This part shuts off a reserve chamber over the cover of an air spring. Levels are in mm from the spring's body seat.

- Cover rim, PA6-GF30: a 3 mm tongue, 103 mm outside, ending at level 52 when joined.
- Cover riser: 12 mm outside, 6 mm bore, 32 mm off axis, also ending at level 52. Its air must pass through to the far side.
- Valve nose on the axis: 21.9 mm diameter, up to level 83, with a 3 mm O-ring at level 76 in a groove of 17.5 mm floor diameter. Seal on it, but leave it free to move lengthwise. Its side ports, at levels 58 to 67, must stay open to the reserve chamber.
- Enclose at least 0.35 litres, of which the cover's hollow below level 52 gives about 0.2.
- A piston nose, 64 mm inside and 78 mm outside, comes down to level 100.
- Stay within 54 mm radius, where a rubber sleeve passes.
- 14 bar from either side, -40 to 80 °C.
- 30,000 a year.

A flat 3.5 mm disc would see about 200 MPa at 14 bar, so I make a deep dome with a 33 mm corner radius. It reaches level 100 only near the axis; where the piston's nose comes down, it has already fallen to about 96. Above level 52 it adds about 0.2 litres to the cover's 0.2, so the chamber holds about 0.4.

The rim decides the material: PA6-GF30 again, injection moulded and hot-gas welded. A groove takes the tongue, with 1 mm on each side to trap the bead. The weld carries about 1.4 × π × 50² = 11 kN on 942 mm², or 12 MPa.

A socket hangs from the crown round the valve's nose. Its bore is 22.2 mm at the O-ring, which squeezes it by 21%, and a flared mouth leads the ring in. It is open at both ends, so the dome can flex without pushing on the valve.

A pipe hangs from the dome's shoulder, about 6 mm clear of its side wall, and carries the riser's air through the reserve chamber and out on top.

CAD program (CadQuery, mm):

```python
"""Partition. A deep dome. Its socket is open, so that it can give along the valve's nose; its pipe carries the cover's riser on through it."""

import cadquery as cq

COVER_RIM_R = 51.5
COVER_TOP = 52
PORT_FACE = 57.5
PORT_D = 8
PORT_PITCH = 1
THREAD_L = 18
PORT_CORE = PORT_D - PORT_PITCH
CORE_L = THREAD_L + 11
RISER_R, RISER_BORE, RISER = 6, 3, (0, CORE_L - PORT_CORE / 2 - PORT_FACE, 0)  # outer radius, bore radius and place of the cover's riser, whose air passes through the reserve chamber
TONGUE = 3
TRAP = 1
SKIRT = 1.2
LAP = 3
DOME_TOP, DOME_T, DOME_BEND, SOCKET_Z, SOCKET_TOP = 100, 3.5, 33, 70, 82
NOSE_D = 22
LEAD_IN = 2


def outline(profile):
    face = cq.Sketch().polygon([p[:2] for p in (*profile, profile[0])])
    for x, z, radius in [p for p in profile if len(p) == 3]:
        face = face.reset().vertices(cq.selectors.NearestToPointSelector((x, z, 0))).fillet(radius)
    return face.reset()


def turned(profile):
    return cq.Workplane("XZ").placeSketch(outline(profile)).revolve(360, (0, 0, 0), (0, 1, 0))


def weld_groove(r, level):
    """The groove over a tongue of that radius, from its inner skirt to the flange on its outer one."""
    inner, outer, low = r - TONGUE - TRAP, r + TRAP, level - LAP
    return [(inner - SKIRT, low), (inner, low), (inner, level), (outer, level), (outer, low), (outer + SKIRT, low), (outer + SKIRT, level + LAP, 1)]


groove, bore, cup = weld_groove(COVER_RIM_R, COVER_TOP), NOSE_D / 2 + 0.05, RISER_R + TRAP
r = groove[0][0] + DOME_T
socket = [(bore + 0.3, DOME_TOP, 1), (bore, SOCKET_TOP), (bore + 0.1, SOCKET_Z + LEAD_IN), (bore + 0.9, SOCKET_Z), (bore + DOME_T - 0.5, SOCKET_Z)]
pipe = (
    turned([(0, COVER_TOP), (cup, COVER_TOP), (cup, COVER_TOP - LAP), (cup + SKIRT, COVER_TOP - LAP), (cup + SKIRT + 0.5, DOME_TOP), (0, DOME_TOP)])
    .translate(RISER)
    .intersect(turned([(0, 0), (r - 2, 0), (r - 2, DOME_TOP - 1.5, DOME_BEND - 1.5), (0, DOME_TOP - 1.5)]))
)
riser_bore = turned([(0, COVER_TOP), (RISER_BORE, COVER_TOP), (RISER_BORE, COVER_TOP + LAP), (RISER_R - 0.8, COVER_TOP + LAP, 1),
                     (RISER_R - 0.3, DOME_TOP), (0, DOME_TOP)]).translate(RISER)
partition = (
    turned([*groove, (r, COVER_TOP + LAP, 2), (r - 0.5, DOME_TOP, DOME_BEND), *socket, (bore + DOME_T + 0.2, DOME_TOP - DOME_T, 1),
            (r - DOME_T - 0.5, DOME_TOP - DOME_T, DOME_BEND - DOME_T)])
    .union(pipe)
    .cut(riser_bore)
)

result = partition
```
